- Needed: 200,000 a year, to close a drone's hollow arm from below and stand the craft on the floor.
- Datum: the arm's pivot axis; x toward the motor, y away from the body, z up, in mm.
- Arm channel: y −2.0 to 6.9 at x 23 along its lower edge, narrowing to 5.3 near the motor; 0.6 narrower each side up to x 19. Its lower edge is at z 0 up to x 15, then falls to −3.8 at x 23 and stays level. The eye's hub and ribs stand in it down to z 0 as far as x 7.6; beyond them, up to x 18, a rib and a bulkhead come down to z 1.15.
- Motor pod: centre (77.6, 2), 17 across inside.
- Motor floor: underside at z 1.9. Three screw heads, 4.6 across on an 11 circle, hang down to z 1.3, at (83.1, 2), (74.9, 6.8) and (74.9, −2.8).
- Motor leads: three, 0.8 across. They come down through the motor floor at x 72.1, y 1 to 3, and run along the channel, nowhere below z −1.1.
- Arm bosses for 1.4 screws end at z −1.4, at (29, 2.6), (56, 2.2), (79, −3.8) and (79, 7.8).
- Floor at z −34.
- Load: 10 N at the foot, from any side.

The foot is 30.2 mm below the arm, so a 10 N push there brings 0.30 N m to the leg's top. A 1 mm strip alone would be a poor anchor for that. I mould strip and leg as one ABS piece and carry the leg on up inside the pod, as a box between two ribs. The ribs' ends bear on the motor's floor; their middles stop at z 0.7, which clears the screw heads by 0.6 mm.

The leg tapers from 6.2 x 8.2 mm to 2.7 x 4.5 mm. It is hollow for 70% of its length with walls of about 1 mm, which avoids a thick lump that would sink there. The last 9 mm are solid, up to 3.8 x 5.6 mm: they will still sink a little, and they set the cooling time. A third of the way down, the bending is about 196 N mm on 24.6 mm³, or 8 MPa; the root is worse and is to be tested.

The strip is 1.0 mm thick. On each side it has 0.1 mm of play at its root and in the pod, and nearly 0.2 mm along the rest of the channel. The screw heads sit in wells 1.4 mm deep.

The part in CadQuery (millimetres):

```python
"""Front cover right. It is drawn as the left one, with y toward the body, and mirrored at the end."""

import math
import cadquery as cq

WALL = 1.0
ARM_WALL = 1.1
DRAFT = 1.0
BORE_DRAFT = 0.6
SMALL_SCREW = 1.4
DECK_Z = 32.5
DECK_TOP = DECK_Z + WALL
EYE_R, EYE_LIFT, EYE_NECK = 7, 0.5, 50
ROOT_INNER = 3
ROOT_WALL = 1.7
ROOT_X = (3, 19)
FRONT_ROOT_Z = DECK_TOP + EYE_LIFT
FRONT_ARM = dict(outer=[(10, -EYE_R, 20), (23, -8, 40), (76, -6.3, 0)], inner=[(76, ROOT_INNER, 0)],
                 under=[(15, 0, 6), (23, -3.8, 4)],
                 pod=(77.6, -2), low=-3.8, screws=[(29, -2.6), (56, -2.2)], pod_screws=(76, 284))
POD_D = 19.2
POD_HIGH = 9.3
POD_RECESS = 2.5
COVER_THICK, COVER_PLAY, COVER_START, WELL_DEEP, WELL_D = 1.0, 0.1, 8.5, 1.4, 3.0
POD_SCREW_R, CROWN_HIGH, LEG_WALL = 5.95, 4.5, 1.05  # the cover's screws in the pod, and the ribs that carry the leg up into it
LEG_TOP, LEG_TIP = (-1.8, 4.4, -4.1, 4.1), (0.9, 3.6, -1.0, 3.5)  # x0, x1, y0, y1 from the pod's centre


def slope(degrees):
    return math.tan(math.radians(degrees))


def polar(radius, degrees):
    return radius * math.cos(math.radians(degrees)), radius * math.sin(math.radians(degrees))


def outline(corners, z=0.0, inset=0.0, plane="XY"):
    """A closed wire through anticlockwise corners (x, y, radius), moved inward by inset."""
    points, bends = [cq.Vector(c[0], c[1], 0) for c in corners], []
    for k, corner in enumerate(corners):
        a, b = (points[k] - points[k - 1]).normalized(), (points[(k + 1) % len(points)] - points[k]).normalized()
        turn = math.atan2(a.cross(b).z, a.dot(b))
        inward = cq.Vector(-a.y - b.y, a.x + b.x, 0).normalized()
        tip = points[k] + inward * (inset / math.cos(turn / 2))
        radius = max(corner[2] - math.copysign(1, turn) * inset, 0.2) if corner[2] else 0
        reach = radius * abs(math.tan(turn / 2))
        bends.append((tip - a * reach, tip + inward * math.copysign(radius / math.cos(turn / 2) - radius, turn), tip + b * reach))
    last = bends[-1][2]
    wire = cq.Workplane(plane, origin=(0, 0, z)).moveTo(last.x, last.y)
    for start, middle, end in bends:
        if (start - last).Length > 1e-4:
            wire = wire.lineTo(start.x, start.y)
        if (end - start).Length > 1e-4:
            wire = wire.threePointArc((middle.x, middle.y), (end.x, end.y))
        last = end
    return wire.close()


def rect(x0, x1, y0, y1, radius=0.0):
    return [(x0, y0, radius), (x1, y0, radius), (x1, y1, radius), (x0, y1, radius)]


def loft(*levels):
    return cq.Workplane(obj=cq.Solid.makeLoft([level.val() for level in levels], True))


def block(corners, z0, z1, inset=0.0, draft=DRAFT):
    """A prism with that outline at z0, which narrows toward z1 by its draft."""
    return loft(outline(corners, z0, inset), outline(corners, z1, inset + (z1 - z0) * slope(draft)))


def peg(x, y, d, z0, z1):
    """A pin or bore of diameter d at z0, which narrows toward z1 by its draft."""
    high = z1 - z0
    return cq.Workplane(obj=cq.Solid.makeCone(d / 2, d / 2 - high * slope(BORE_DRAFT), high, cq.Vector(x, y, z0), cq.Vector(0, 0, 1)))


def across(corners, inset=0.0, half=60.0):
    """A side view (x, z, radius) drawn out across y."""
    return outline(corners, inset=inset, plane="XZ").extrude(half, both=True)


def arm_plan(arm):
    """The arm seen from above: the eye, its two flanks, and a neck on the body's side."""
    neck = EYE_R * slope(EYE_NECK / 2)
    return [(-EYE_R, -EYE_R, EYE_R), *arm["outer"], *arm["inner"], (neck + (EYE_R - ROOT_INNER) / slope(EYE_NECK), ROOT_INNER, 4),
            (neck, EYE_R, EYE_R), (-EYE_R, EYE_R, EYE_R)]


def arm_flanks(arm, inset=0.0):
    return block(arm_plan(arm), -6, 12, inset - 6 * slope(DRAFT))


def root_flanks(arm, more=0.0):
    """The thickening of both flanks next to the eye, grown by so much."""
    return (arm_flanks(arm, 0.5)
            .intersect(across(rect(ROOT_X[0], ROOT_X[1] + more, -10, 15)))
            .cut(arm_flanks(arm, ROOT_WALL + more)))


def under_arm(arm, lift=0.0):
    """All that lies under the arm's underside, lifted by so much."""
    return across([(-40, -60, 0), (130, -60, 0), (130, arm["low"], 0), *arm["under"][::-1], (-40, 0, 0)], -lift)


def cover_screws(arm):
    return arm["screws"] + [(arm["pod"][0] + x, arm["pod"][1] + y) for x, y in (polar(POD_SCREW_R, a) for a in arm["pod_screws"])]


def leg(arm, top, tip, length, inset=0.0, share=1.0):
    """A leg under the pod, or the core that hollows a share of its length."""
    end = [a + (b - a) * share for a, b in zip(top, tip)]
    levels = [outline(rect(*top, 1), 0, inset), outline(rect(*end, 0.8), -length * share, inset)]
    if inset:
        levels = [outline(rect(*top, 1), POD_HIGH, inset - POD_HIGH * slope(BORE_DRAFT)), *levels]
    return loft(*levels).translate((*arm["pod"], arm["low"]))


def crown(top):
    """What carries a leg's load up to the motor's floor, round the heads of the motor's screws. The long leg goes on as a box between two ribs,
    whose ends bear on that floor."""
    floor, (x0, x1, y0, y1) = POD_HIGH - POD_RECESS - ARM_WALL, top
    ribs = (
        block(rect(-7.2, 7.2, y1 - 1.15, y1), 0.5, floor, draft=BORE_DRAFT)
        .cut(across([(-5.1, CROWN_HIGH, 0), (5.1, CROWN_HIGH, 0), (5.3, floor + 1, 0), (-5.3, floor + 1, 0)]))
        .mirror("XZ", union=True)
    )
    return ribs.union(block(rect(x0, x1, y0 + 0.5, y1 - 0.5), 0.5, CROWN_HIGH, draft=BORE_DRAFT))


def arm_cover(arm, top, tip, length, cored):
    """The strip that closes an arm, with the leg under the pod."""
    (x, y), low = arm["pod"], arm["low"]
    pod = cq.Workplane("XY").center(x, y).circle(POD_D / 2 - ARM_WALL - COVER_PLAY).extrude(6, both=True)
    cover = (
        outline(arm_plan(arm), inset=ARM_WALL + COVER_PLAY + 0.03).extrude(6, both=True)
        .union(pod)
        .intersect(under_arm(arm, COVER_THICK))
        .cut(under_arm(arm))
        .cut(across(rect(-20, COVER_START, -10, 10)))
        .cut(root_flanks(arm, COVER_PLAY + 0.03))
        .union(leg(arm, top, tip, length))
        .faces("<Z").edges().fillet(0.6)
        .union(crown(top).translate((x, y, low)))
    )
    for u, v in cover_screws(arm):
        cover = cover.union(peg(u, v, WELL_D + 1.8, low + 0.5, low + WELL_DEEP + COVER_THICK))
    cover = cover.cut(leg(arm, top, tip, length, LEG_WALL, cored))
    for u, v in cover_screws(arm):
        cover = cover.cut(peg(u, v, WELL_D, low, low + WELL_DEEP))
    holes = (
        cq.Workplane("XY", origin=(0, 0, low + 1))
        .pushPoints(cover_screws(arm))
        .circle((SMALL_SCREW + 0.2) / 2)
        .extrude(3)
    )
    return cover.cut(holes)


def make_front_cover_left():
    return arm_cover(FRONT_ARM, LEG_TOP, LEG_TIP, FRONT_ROOT_Z + FRONT_ARM["low"], 0.7)


result = make_front_cover_left().mirror("XZ")
```
